This piece closes the base of a desktop robot arm from below and fixes it to a table. Positions are from the base's vertical axis. A shell 105 mm square stands on it, its corners cut by facets 59 mm out on the diagonals; it offers M3 nuts at (±15, ±42) above 2 mm flanges. A controller board lies inside, its underside 8 mm above the table, held by M3 screws from above at (±36, ±29). Users drive M3 table screws with 5.6 mm heads from above, outside the closed shell. The arm overturns with up to 4.2 N m in any direction it turns to, and weighs 1.8 kg with its load. The underside must lie flat on the table, the outline must stay within 125 × 125 mm, and 1,500 are needed a year for dry rooms.

The piece is flat, so I laser-cut it from 3 mm 5052 and anodise it. Four M3 countersunk screws hold the shell from below. Their cones are 1.7 mm deep, which leaves 1.3 mm of straight hole under each head and a flat underside.

The outline is 111 mm square with corners cut by 17 mm. Each corner has two 3.2 mm table holes, at (48.5, 40.5) and (40.5, 48.5). They lie 62.9 mm out along the diagonal, so a screw head clears the shell's facet by 1.1 mm, and about 2 mm of metal stays outside the hole.

The weight resists 1.8 × 9.81 × 0.0555 = 1.0 N m about the foot's edge. The other 3.2 N m pulls on the far screws: about 31 N if only the outermost pair, 104 mm from that edge, carries it.

Four 4.2 mm holes take 8 mm clinch standoffs, pressed in flush below, which set the board's height.

CAD program (FreeCAD, mm):

```python
"""Foot."""

import FreeCAD as App
import Part
from FreeCAD import Vector

PLATE = 3
M3_CLEAR = 3.4
CLINCH_HOLE = 4.2
M3_SINK = 6.72
FOOT, FOOT_CUT, FOOT_HOLE, FOOT_HOLE_AT = 111, 17, 3.2, (48.5, 40.5)
FOOT_SCREWS = (30, 84)
BOARD_SCREWS = (72, 58)
SIDES = (-1, 1)


def grid(a, b):
    return [(i * a / 2, j * b / 2) for i in SIDES for j in SIDES]


h = FOOT / 2
c = h - FOOT_CUT
corners = [(h, -c), (h, c), (c, h), (-c, h), (-h, c), (-h, -c), (-c, -h), (c, -h)]
plan = Part.makePolygon([Vector(x, y, 0) for x, y in corners + corners[:1]])
foot = Part.Face(plan).extrude(Vector(0, 0, PLATE))
foot = foot.makeFillet(2, [e for e in foot.Edges if e.BoundBox.ZLength > PLATE / 2])

a, b = FOOT_HOLE_AT
holes = []
for x, y in grid(2 * a, 2 * b) + grid(2 * b, 2 * a):
    holes.append(Part.makeCylinder(FOOT_HOLE / 2, PLATE, Vector(x, y, 0)))
for x, y in grid(*BOARD_SCREWS):  # clinch standoffs of the controller
    holes.append(Part.makeCylinder(CLINCH_HOLE / 2, PLATE, Vector(x, y, 0)))
for x, y in grid(*FOOT_SCREWS):
    holes.append(Part.makeCylinder(M3_CLEAR / 2, PLATE, Vector(x, y, 0)))
    holes.append(Part.makeCone(M3_SINK / 2, M3_CLEAR / 2, (M3_SINK - M3_CLEAR) / 2, Vector(x, y, 0)))

result = foot.cut(holes).removeSplitter()
Part.show(result)
```
